It joins the turning side of a robot wrist's reducer to the next link, and lets the harness through. From the reducer's output face, z outward: the reducer has a 38 mm bore, free for 5.5 mm before its wave generator turns there, and eight M3 threads on a 44 mm circle. The next link's face is at z = 6.25, with a 62 mm bore 9 mm deep and six M3 screws pointing inward at z = 10.75. A stretched TPU band covers these screws and the seam against splashes; it sits on a 69 mm diameter, from the link back to z = 4.05. The fixed housing ends at z = 3.75, and its lip seal, for a 62 mm running surface, lies from z = 0.65 to 3.55. A steel cable tube, 10 mm across, starts here and runs back through the reducer. The joint gives 28 N m at its peak and turns at up to 30 rpm. If its brake drops at speed, the brake slips at up to 62 N m, measured at this flange. Grease must stay in, and dust and splashes out (IP54). 90 are made a year.

All faces are round and share one axis, so the flange is turned from aluminium 6061-T6. Hard anodising gives the lip seal a surface that it won't wear through.

A web 5 mm thick lies on the reducer under eight M3 screws. They hold by friction, also when the brake slips: 62 N m / 0.022 m / 0.15 / 8 = 2.35 kN each. An M3 of class 8.8 gives only about 2.2 kN, so they must be of class 12.9, tightened to 2 N m for about 3.3 kN. Their heads lie in a 51 mm cup, which leaves a 5.5 mm wall round it for the link's radial M3 threads. Each of those six takes 62 / 0.031 / 6 = 333 N.

The 61.96 mm spigot is 8.5 mm long, so the link seats on the 69 mm shoulder and not on the bottom of its bore. That shoulder turns 0.3 mm off the housing's end. On the reducer's side a pilot of 37.96 mm centres the flange, and an O-ring in its groove keeps the grease in. The cable tube is bonded in a 10.02 mm bore against a small lip.

CAD program (CadQuery, mm):

```python
"""Small output flange. Here z runs the other way from the brief's: the reducer's output face is at z = -40.5, and the next link lies toward -z."""

import cadquery as cq

CLEAR = {2: 2.4, 2.5: 2.9, 3: 3.4, 4: 4.5, 5: 5.5, 6: 6.6, 8: 9}
BAND_WALL = 1.5
FIT, BOND, CLOSE = 0.04, 0.06, 0.01  # play of a spigot in its bore, of a bonded seat, and of the seats that centre rotor and encoder

branch = 72
out = -46.75  # the output flange's shoulder
spigot = 62
spigot_len = 9
screw = 3
screws = 6
cup = 51
cup_z = -45.5
seal = 62
pilot = 38
face = -40.5  # strain wave unit's output face
circle = 44  # of the output screws
bolts = 8
tube = 10 - CLOSE
tube_bore = 10.2 - 2 * 1.2
seat = branch - 2 * BAND_WALL
mouth = out + 2.5
low = out - spigot_len + 0.5


def corners(section):
    """The (radius, z) points of a turned section, with its chamfers."""
    spots, points = [cq.Vector(row[0] / 2, row[1]) for row in section], []
    for k, row in enumerate(section):
        here = spots[k]
        if len(row) > 2:
            points += [here + (spots[n % len(spots)] - here).normalized() * row[2] for n in (k - 1, k + 1)]
        else:
            points.append(here)
    return [(p.x, p.y) for p in points]


flange_section = [
    (spigot - FIT, low, 0.6),
    (spigot - FIT, out),
    (seat, out),
    (seat, mouth - 0.3, 0.3),
    (seal, mouth - 0.3),
    (seal, face, 0.4),
    (pilot - FIT, face),
    (pilot - FIT, face + 4.5, 0.5),
    (tube + BOND / 2, face + 4.5, 0.4),
    (tube + BOND / 2, cup_z + 1.5),
    (tube_bore, cup_z + 1.5),
    (tube_bore, cup_z, 0.5),
    (cup, cup_z, 0.5),
    (cup, low, 0.3),
]

flange = (
    cq.Workplane("XZ")
    .polyline(corners(flange_section))
    .close()
    .revolve(360, (0, 0, 0), (0, 1, 0))
)

# Root diameter, lower edge and width, for a cord of 1.5.
root, groove_z, width = pilot - 2.4, face + 1.2, 2
o_ring_groove = (
    cq.Workplane("XY", origin=(0, 0, groove_z))
    .circle(root / 2 + 3)
    .circle(root / 2)
    .extrude(width)
)

output_holes = (
    cq.Workplane("XY", origin=(0, 0, cup_z))
    .polarArray(circle / 2, 0, 360, bolts)
    .circle(CLEAR[screw] / 2)
    .extrude(face - cup_z)
)

flange = flange.cut(o_ring_groove).cut(output_holes)

# Radial holes, half a step off x; threads stand at their major diameter.
spigot_tap = (
    cq.Workplane("YZ", origin=(cup / 2 - 0.5, 0, out - spigot_len / 2))
    .circle(screw / 2)
    .extrude((spigot - cup) / 2 + 1)
)
for k in range(screws):
    flange = flange.cut(spigot_tap.rotate((0, 0, 0), (0, 0, 1), (k + 0.5) * 360 / screws))

result = flange
```
